- This is the base of a gantry's trolley, from which a turning gripper hangs.
- Datum: the turning axis; x runs along the trolley's rails.
- Below: four rail carriages at (±140, ±260), 84 mm long, each with M6 threads 35 mm square; a 140 mm square tube about the axis.
- Through it: a 110 mm spindle housing. Its flange lies on top and takes four M10 screws on a 134 mm circle, at 45°.
- A 10 mm hose and a 6 mm cable pass down at (-110, -125) and (-96, -139).
- Limit-switch flags hang from it at y = -358.
- Load: 1.8 kN at the axis, and 420 N m about x in an emergency stop.
- 20 a year.

One flat plate keeps all four carriages in a plane, so I cut it from 12 mm S235 by laser, with every hole in the same setting.

It is 380 long, just over the carriages' 364. Across the rails it ends 50 beyond one row, but 105 beyond the other, to carry the flags.

The housing drops into a 110.4 hole. The M10 holes around it are tapped, because nuts inside the tube below could not be reached.

Hose and cable go through a slot of 280 x 90 at y = -160. This is the narrowest section, with 100 mm of width left. Weight gives 0.9 kN x 100 mm = 90 N m there and an emergency stop 81 more, so 171,000 / 2,400 = 71 MPa. The slot's ends are round, so the peak lies 18 mm nearer the axis, where the width is 107.5: 201,500 / 2,580 = 78 MPa, a third of the steel's yield of 235.

The part in CadQuery (millimetres):

```python
"""Trolley plate."""

import cadquery as cq

SIDES = (-1, 1)
PLATE = 12
CLEAR = {5: 5.5, 6: 6.6, 8: 9, 10: 11, 12: 13.5, 14: 16, 16: 17.5, 20: 22, 24: 24.5}
CARRIAGE_HOLES = 35
BEAM_OFFSET = 260
TROLLEY_LENGTH = 380
TROLLEY_CARRIAGE = 140
HOUSING_D = 110
HOUSING_CIRCLE = 134


def square(side, x=0, y=0):
    """Four points of a square hole pattern."""
    return [(x + i * side / 2, y + j * side / 2) for i in SIDES for j in SIDES]


def trolley_carriages():
    return [(i * TROLLEY_CARRIAGE, j * BEAM_OFFSET) for j in SIDES for i in SIDES]


screws = [point for x, y in trolley_carriages() for point in square(CARRIAGE_HOLES, x, y)]

y0, y1 = -BEAM_OFFSET - 105, BEAM_OFFSET + 50

result = (
    cq.Workplane("XY")
    .center(0, (y0 + y1) / 2)
    .rect(TROLLEY_LENGTH, y1 - y0)
    .extrude(PLATE)
    .edges("|Z")
    .fillet(8)
    .faces(">Z")
    .workplane(origin=(0, 0, PLATE))
    .pushPoints([(0, 0)])
    .hole(HOUSING_D + 0.4)
    .polarArray(HOUSING_CIRCLE / 2, 45, 360, 4)
    .hole(10)
    .pushPoints(screws)
    .hole(CLEAR[6])
    .pushPoints([(0, -160)])
    .slot2D(280, 90)
    .cutThruAll()
)
```
